A weld head is set to height on a vertical steel dovetail with 60 degree flanks. The aluminium slide has a groove 11 mm deep. On one side, 6.3 mm remain between the two parallel flanks, measured along the clamping studs. Your piece fills that gap, takes up the play and clamps the slide.

Three M6 studs press on it square to the slide's side, not to the flank: one in the middle, which is our datum, and two 42 above and below. The outer two have hand knobs and push with up to 800 N each. The middle one only sets the running play. The groove runs from 105 below the datum to 57 above. Over the whole height travel, the dovetail always covers 49 below to 46 above.

The piece must not creep out of the groove as the slide moves. 200 a year.

Brass C360 runs on steel without seizing and is softer than the dovetail, so the cheap piece wears. It is a bevelled strip, 6 mm along the studs and 10.6 high, which leaves 0.3 of play for the middle stud to take up. Strip with the right flanks only has to be sawn and given its three seats with an end mill, since a drill would wander on the slope and leave a cone.

The length is 112. That reaches 14 past the outer studs and stays inside the groove. At the top of the travel the dovetail still covers 102 of it. Both knobs together push with 1,600 N, 30 degrees off square to the flank, which therefore bears up to 1,600 / cos 30° = 1,850 N. On 102 x 12.2 mm that is 1.5 MPa, which doesn't mark it.

A stud pushing on a sloping face would slide off along it. Three 6.5 mm seats therefore give each stud a floor square to its axis, about 2 deep at the middle. The studs standing in these seats also keep the gib from creeping lengthwise.

The part in build123d (millimetres):

```python
"""Gib."""

import math
from build123d import *

UP = (0, 0, 1)
RIGHT = (1, 0, 0)
UNDER = (Align.CENTER, Align.CENTER, Align.MAX)
DOVE_W = 36
DOVE_SLOPE = math.tan(math.radians(30))
GROOVE_DEPTH = 11
GIB_T = 6
GIB_H = 10.6
GIB_L = 112
GIB_SEAT_X = 18.8
GIB_SEAT_D = 6.5
STAR_Z = (942, 1026)
GIB_Z = sum(STAR_Z) / 2
GIB_SEATS = (STAR_Z[0], GIB_Z, STAR_Z[1])


def at(point, way=UP):
    """A place whose z axis points that way."""
    return Plane(point, x_dir=(0, 1, 0) if way[0] else (1, 0, 0), z_dir=way).location


def mouths(way, points):
    """Mouths of holes that open that way."""
    return Locations(*[at(p, way) for p in points])


def hole(d, depth):
    Cylinder(d / 2, depth, align=UNDER, mode=Mode.SUBTRACT)


GIB_X = DOVE_W / 2 - GROOVE_DEPTH / 2 * DOVE_SLOPE + GIB_T / 2
GIB_SECTION = [(sx * GIB_T / 2 - sy * GIB_H / 2 * DOVE_SLOPE, sy * GIB_H / 2) for sx, sy in ((-1, -1), (1, -1), (1, 1), (-1, 1))]

with BuildPart() as piece:
    with BuildSketch():
        Polygon(*GIB_SECTION, align=None)
    extrude(amount=GIB_L / 2, both=True)
    with mouths(RIGHT, [(GIB_SEAT_X - GIB_X + GIB_T, 0, z - GIB_Z) for z in GIB_SEATS]):  # seats for the knobs' studs and the set screw
        hole(GIB_SEAT_D, GIB_T)

result = piece.part
```
